Spilled solvent on a machine's deck must not run off its rear edge into the drive behind, and this piece dams the right-hand stretch of that edge. Measured from the inner face of the deck's right rim (which stands 9 mm above the deck and ends 4.5 mm short of its rear edge) and forward from the rear edge, the deck has 5.8 mm holes at 37.5 and 207.5 mm, 13 mm forward; the next dam begins at 249.5 mm (its slope runs from 8 mm forward of the edge to 10 mm behind it and rises to 17.6 mm), finger openings in the deck end 24 mm forward, and a moving slide passes 15 mm behind the edge. It meets xylene, alcohol and dilute acid, is bedded in sealant, bears no load, and 200 are needed yearly.

A dam need be no higher than the rim beside it, since liquid would leave there first. I make its crest 9.6 mm above the deck against the rim's 9 mm.

It is one strip of 1.5 mm stainless 304 with a single bend and a small plate welded on at each end, laser-cut and powder coated. The flat part lies on the deck and starts 22 mm forward of the edge, just behind the finger openings. It gives the sealant a broad bed. The rear part rises at about 43 degrees and ends 10 mm behind the deck's edge, so 5 mm remain to the moving slide.

The strip is 246.5 mm long. That leaves 2 mm at the rim and 1 mm at the neighbouring dam, both filled with sealant. A plain strip would still leak at both ends: the rim stops 5.5 mm forward of the foot of this slope, and the neighbour's slope stands 9 mm forward of it and is hollow beneath, so liquid would run out sideways once it is 1.5 mm deep, not 9 mm. So a 1.5 mm plate of the same stainless stands on the strip at each end, flush with the strip's end. It rises to 9.5 mm above the deck and reaches from the slope to 10 mm forward of the deck's edge. There it laps the rim by 5.5 mm and starts 2 mm forward of the neighbour's slope, and the sealant fills both gaps up to the rim's height. Each plate is welded all along its foot and the slope, so that nothing seeps under it, and its free corner is rounded, as fingers reach in close by. The dam has no holes: studs welded to its underside pass through the deck's two holes, so no screw head or leak path lies on the wet side.

CAD program (CadQuery, mm):

```python
"""Short deck cover, in the machine's coordinates: the rim's inner face is x = 567.5, the deck's rear edge y = 33 and its top z = 256.5; +y is rearward."""

import math

import cadquery as cq

PANEL = 1.5
DECK = 256.5
DECK_X = 569
COVER_X = DECK_X - 3.5
COVER_FRONT = 11
COVER_SEAM = 318.5
LIP_RUN = 18
LOW_LIP_TOP = 266
LIP_Y = 42
END_FRONT = 23  # the end plates start here, forward of the rim's end and of the next dam's slope

x = (COVER_SEAM + 0.5, COVER_X)
run = LIP_RUN / 2
top = LOW_LIP_TOP

bend_y = LIP_Y + 1 - run
slope = math.atan2(top - 1 - DECK, run)
inner_bend_y = bend_y - PANEL * math.tan(slope / 2)
middle = (x[0] + x[1]) / 2

# folded strip, with an inside bend radius of one sheet thickness
cover = (
    cq.Workplane("YZ")
    .workplane(offset=x[0])
    .polyline([
        (COVER_FRONT, DECK),
        (bend_y, DECK),
        (LIP_Y + 1, top - 1),
        (LIP_Y + 1 - PANEL * math.sin(slope), top - 1 + PANEL * math.cos(slope)),
        (inner_bend_y, DECK + PANEL),
        (COVER_FRONT, DECK + PANEL),
    ])
    .close()
    .extrude(x[1] - x[0])
    .edges(cq.selectors.NearestToPointSelector((middle, bend_y, DECK)))
    .fillet(2 * PANEL)
    .edges(cq.selectors.NearestToPointSelector((middle, inner_bend_y, DECK + PANEL)))
    .fillet(PANEL)
)

for start in (x[0], x[1] - PANEL):  # end plates, rooted in the strip; sealant closes the gaps beside them
    plate = (
        cq.Workplane("YZ")
        .workplane(offset=start)
        .polyline([
            (END_FRONT, DECK + PANEL / 2),
            (bend_y, DECK + PANEL / 2),
            (LIP_Y, top),
            (END_FRONT, top),
        ])
        .close()
        .extrude(PANEL)
        .edges("|X").edges("<Y").edges(">Z")
        .fillet(2)
    )
    cover = cover.union(plate)

result = cover
```
